Behind a 3.04 mm side wall of a spacecraft exhibit, this part guides the rotating arm of a small dish and holds the motor that turns it. The 11.11 mm aluminium arm comes in through the wall, lets its cable out 13.5 mm behind the wall's inner face, and ends in a coupling 25.5 mm behind it. A ring encoder, 20 mm across and 2 mm thick, surrounds the arm.

The motor is 15 mm across, with a 5.9 mm pilot, M2 screw holes 21 mm apart and a 3 mm shaft 12 mm long. The wall has countersunk M3 holes 12.5 mm either side of the arm's axis, and a deck lies 10.6 mm above that axis. The arm turns 90° either way at up to 60°/s and weighs about 0.4 N with its head, centred some 70 mm outside the wall; two mounts a year.

Arm and motor have to share one axis, while encoder, cable and coupling between them must stay in reach. An open C does this in one piece: a front plate, a rear plate and a floor that joins them.

The front plate is 7 mm thick, and its 11.2 mm hole is the arm's bearing, with about 0.09 mm of play. The overhang raises the arm's 0.4 N to nearly 2 N here, and at that load and slow quarter turns a plain bearing is enough, so the piece is brass, on which aluminium slides without a separate bush. The same plate takes the wall's two M3 screws.

A 19 mm gap follows, open at the top and both sides, for encoder, cable exit and the coupling's set screw. The rear plate is 4 mm thick, with a 6 mm hole for the motor's pilot and two M2 threads. It begins 26 mm behind the wall, 0.5 mm clear of the coupling. The top ends 9 mm above the axis, 1.6 mm under the deck.

The part in build123d (millimetres):

```python
"""Arm mount. Bearing of the small dish's arm and seat of its motor.

The origin lies on the arm's axis at the wall's inner face; z points out through the wall, y up to the deck."""

from collections import namedtuple
from build123d import *

MOUNT_L, MOUNT_W, MOUNT_Y, MOUNT_GAP, MOUNT_FLOOR, MOUNT_SCREWS_X = 30, 32, (-15, 9), (-26, -7), 4, 12.5
PITCH = {2: 0.4, 2.5: 0.45, 3: 0.5, 4: 0.7, 5: 0.8, 6: 1, 8: 1}  # by thread size; M8 is the fine thread
Z = Vector(0, 0, 1)
HANGING = (Align.CENTER, Align.CENTER, Align.MAX)


def facing(at, z):
    return Plane(at, z_dir=z).location


Holes = namedtuple("Holes", "at along d depth kind blind sink")


def drilled(at, along, d, depth, blind=False):
    return Holes(at, along, d, depth, "drill", blind, 0)


def tapped(at, along, size, depth, blind=False):
    return Holes(at, along, size, depth, "tap", blind, 0)


def core_of(holes):
    """Diameter and full depth of the drill that goes first."""
    if holes.kind == "tap":
        return round(holes.d - PITCH[holes.d], 2), holes.depth + 2 * PITCH[holes.d] * holes.blind
    if holes.kind == "ream":
        return round(holes.d - 0.2, 1), holes.depth + 0.6 * holes.blind
    return holes.d, holes.depth


def drill(groups):
    """Cuts the holes into the part being built."""
    for holes in groups:
        core, deep = core_of(holes)
        mouth = [(holes.sink / 2, 0), (holes.d / 2, (holes.sink - holes.d) / 2)] if holes.sink else [(holes.d / 2, 0)]
        foot = [(core / 2, holes.depth), (core / 2, deep)] if deep > holes.depth else []
        outline = [(0, -1), (mouth[0][0], -1), *mouth, (holes.d / 2, holes.depth), *foot, (0, deep + 0.3 * core * holes.blind)]
        tool = Solid.revolve(Face(Wire.make_polygon([(r, 0, z) for r, z in outline])), 360, Axis.Z)
        add([facing(at, holes.along) * tool for at in holes.at], mode=Mode.SUBTRACT)


ARM_MOTOR_EARS = 10.5
MOUNT_HOLES = [drilled([(0, 0, 0)], -Z, 11.2, -MOUNT_GAP[1]), tapped([(s * MOUNT_SCREWS_X, 0, 0) for s in (1, -1)], -Z, 3, -MOUNT_GAP[1]),
               drilled([(0, 0, -MOUNT_L)], Z, 6, MOUNT_L + MOUNT_GAP[0]), tapped([(s * ARM_MOTOR_EARS, 0, -MOUNT_L) for s in (1, -1)], Z, 2, MOUNT_L + MOUNT_GAP[0])]

with BuildPart() as mount:
    with Locations((0, sum(MOUNT_Y) / 2, 0)):
        Box(MOUNT_W, MOUNT_Y[1] - MOUNT_Y[0], MOUNT_L, align=HANGING)
    with Locations((0, MOUNT_Y[0] + MOUNT_FLOOR + 15, MOUNT_GAP[1])):
        Box(MOUNT_W, 30, MOUNT_GAP[1] - MOUNT_GAP[0], align=HANGING, mode=Mode.SUBTRACT)
    drill(MOUNT_HOLES)

result = mount.part
```
